A cutting head under water has a suction duct that leads spoil from the drum to a slurry pump. This part is the duct's long wall on the side away from the drum. One is needed a year.
- Flow: 600 m3/h of water with sand, and stones up to about 70 mm.
- The duct is 250 mm deep, and two side plates close it, 260 mm apart between their inner faces.
- At one end the wall meets the pump's mounting plate, 4 degrees off square, leaning toward the drum. At the other, 1,333 mm away along its outer face, it meets the duct's short floor plate, which turns 41 degrees toward the drum.
- The pressure is nearly the same inside and out.
- The head bumps against loose ground now and then.

In a duct of 260 × 250 mm, 600 m3/h move at 2.6 m/s, fast enough to keep sand and small stones travelling. The wall has almost no pressure to carry, so wear and knocks decide its thickness. I take 30 mm of S355, which leaves plenty to lose and can be built up again by welding.

The piece is a flat strip, 260 mm wide, that fills the space between the two side plates. That leaves no play, so the second side plate goes on after it. It has no bends, steps or holes where stones could lodge.

It is 1,320 mm long in a distance of 1,333 mm. About 2 mm of the difference is for the lean of 4 degrees at the pump's end: the inner edge just touches the mounting plate, and the gap opens to 2 mm at the outer face. The other 11 mm keep its inner edge from running into the floor plate at the 41 degree bend, and the wedge left outside is filled with weld. It is torch-cut and welded in along its edges.

The part in build123d (millimetres):

```python
"""Sump back. With the front and the sides it makes a duct of 260 x 250, in which the pump's 600 m3/h rise at 2.6 m/s."""

import math
from build123d import *

def sin(a): return math.sin(math.radians(a))


def cos(a): return math.cos(math.radians(a))


def polar(r, a): return (r * cos(a), r * sin(a))


def ring_of(r, count, first=0): return [polar(r, first + 360 * k / count) for k in range(count)]


def shifted(spots, dx, dy=0): return [(x + dx, y + dy) for x, y in spots]


ROOT_GAP = 0.2  # across the nibs of a welded seat
WELD_GAP = 1.5
NIB_R = 8
HEAD_WALL_T = 30
SUMP_W = 260
SUMP_BACK_L = 1320
FROM_X = (Align.MIN, Align.CENTER)


def holes(spots, d):
    """Round holes in the open sketch."""
    with Locations(*spots):
        Circle(d / 2, mode=Mode.SUBTRACT)


def nibs(spots):
    """They centre a piece in the gap of its weld."""
    with Locations(*spots):
        Circle(NIB_R)


def weld_seat(centre, d):
    """A torch-cut hole in the open sketch, for a tube or boss of that diameter."""
    holes([centre], d + 2 * WELD_GAP)
    nibs(shifted(ring_of(d / 2 + WELD_GAP, 3, 30), *centre))
    holes([centre], d + ROOT_GAP)


def strip(length, width, thickness, *drilled, seat=None):
    """A rectangular plate from x = 0, even about y = 0, with its (spots, diameter) holes and a (centre, diameter) weld seat."""
    with BuildPart() as p:
        with BuildSketch():
            Rectangle(length, width, align=FROM_X)
            for spots, d in drilled:
                holes(spots, d)
            if seat:
                weld_seat(*seat)
        extrude(amount=thickness)
    return p.part


result = strip(SUMP_BACK_L, SUMP_W, HEAD_WALL_T)
```
